Job: close the top and rear of the cable space behind a robot's pedestal, and come off easily for service. Coordinates start at the base axis on the floor, x forward.

- It goes onto a sheet channel 410 mm wide, from x = −383 to −238 and from 55 to 310 mm high, open at the rear. The channel's top has M5 nuts at (−366, ±183) and (−280, ±183).
- In front stands a round cover, 616 mm across; leave a small gap.
- A gauge post, 28.6 mm across, rises through the top at (−327, 105). Nothing may touch it, even when the hood is knocked or taken off.
- A guard block is screwed on top with M5 at (−356, 60) and (−356, 150), from above only.
- People will step on it.
- Needed: 1,000 a year.

Top and rear are two flat faces, so the hood is one sheet with one bend, laser-cut from S355. I use 3.42 mm, because a foot will land on the top sooner or later.

It is 409 mm wide, half a millimetre inside the channel on each side. The rear wall stands 4 mm behind the channel: the bend's inner radius is 4 mm, and closer in it would ride on the channel's edge. The wall reaches down to the channel's floor level.

The four screw holes are 6.6 mm for M5 screws, which takes up the error of the bend. Two 6.4 mm holes take pressed-in nuts for the guard block, since no one can hold a nut from below.

The front edge follows the round cover with 1 mm of gap. The slot for the post is 32 mm wide and runs out into that edge. So the hood can be drawn off backward past the post, and 1.7 mm of air remains round it in use. It is powder-coated.

The model, in build123d:

```python
"""Connection hood."""

import math
from build123d import *

CLEARANCE = {3: 3.4, 4: 4.5, 5: 5.5, 6: 6.6, 8: 9, 10: 11, 12: 13.5, 16: 17.5, 20: 22}
CLINCH_HOLE = 6.4
SHEET, PANEL = 1.9, 3.42
BEND_RADIUS = {SHEET: 2.5, PANEL: 4}
DRUM_D = 616
DRUM_TOP = 472
HOUSING_BACK = -383
HOUSING_FRONT = -238
HOUSING_HALF = 205
HOUSING_Z = 55
HOUSING_TOP = 310
HOOD_SCREWS = [(x, y) for x in (-366, -280) for y in (-183, 183)]
GAUGE_BLOCK_AT = (-346, 105)
POST_AT = (-327, 105)
POST_SLOT = 32


def top(x=0, y=0, z=0):
    return Plane((x, y, z), (1, 0, 0), (0, 0, 1))


def right(x=0, y=0, z=0):
    return Plane((x, y, z), (1, 0, 0), (0, -1, 0))


def turned(profile, plane=Plane.XY):
    """A solid of revolution about the plane's normal, from (diameter, height) corners."""
    return Solid.revolve(plane * Face(Wire.make_polygon([(d / 2, 0, z) for d, z in profile])), 360, Axis(plane.origin, plane.z_dir))


def ring(bore, outside, low, high, plane=Plane.XY):
    return turned([(bore, low), (outside, low), (outside, high), (bore, high)], plane)


def egg(first, second, inset=0):
    """Two circles (x, radius) on the x axis and their tangents."""
    (x0, r0), (x1, r1) = sorted((x, r - inset) for x, r in (first, second))
    sin = (r0 - r1) / (x1 - x0)
    cos = math.sqrt(1 - sin * sin)
    a, b, c, d = (x0 + r0 * sin, -r0 * cos), (x1 + r1 * sin, -r1 * cos), (x1 + r1 * sin, r1 * cos), (x0 + r0 * sin, r0 * cos)
    return Face(Wire([Edge.make_line(a, b), Edge.make_three_point_arc(b, (x1 + r1, 0), c), Edge.make_line(c, d), Edge.make_three_point_arc(d, (x0 - r0, 0), a)]))


def folded(plane, corners, thickness=PANEL):
    """The section of a bent sheet, from the corners of its middle line."""
    with BuildSketch(plane) as strip:
        with BuildLine():
            FilletPolyline(*corners, radius=BEND_RADIUS[thickness] + thickness / 2)
        trace(line_width=thickness)
    return strip.sketch


GAUGE_BLOCK_SCREWS = [(-10, -45), (-10, 45)]
HOOD_NUTS = [(GAUGE_BLOCK_AT[0] + x, GAUGE_BLOCK_AT[1] + y) for x, y in GAUGE_BLOCK_SCREWS]


def post_slot():
    """Clears the gauge post, which stands on the base frame and touches no cover."""
    return top(*POST_AT) * egg((0, POST_SLOT / 2), (80, POST_SLOT / 2))


back, high = HOUSING_BACK - BEND_RADIUS[PANEL] - PANEL / 2, HOUSING_TOP + PANEL / 2
angle = folded(right(), [(back, HOUSING_Z), (back, high), (HOUSING_FRONT, high)])
with BuildPart() as hood:
    extrude(angle, HOUSING_HALF - 0.5, both=True)
    add([ring(0, DRUM_D + 2, 0, DRUM_TOP), Solid.extrude(post_slot(), (0, 0, DRUM_TOP))], mode=Mode.SUBTRACT)
    for spots, d in ((HOOD_SCREWS, CLEARANCE[6]), (HOOD_NUTS, CLINCH_HOLE)):
        with Locations(*[(x, y, high) for x, y in spots]):
            Hole(d / 2, PANEL)

result = hood.part
```
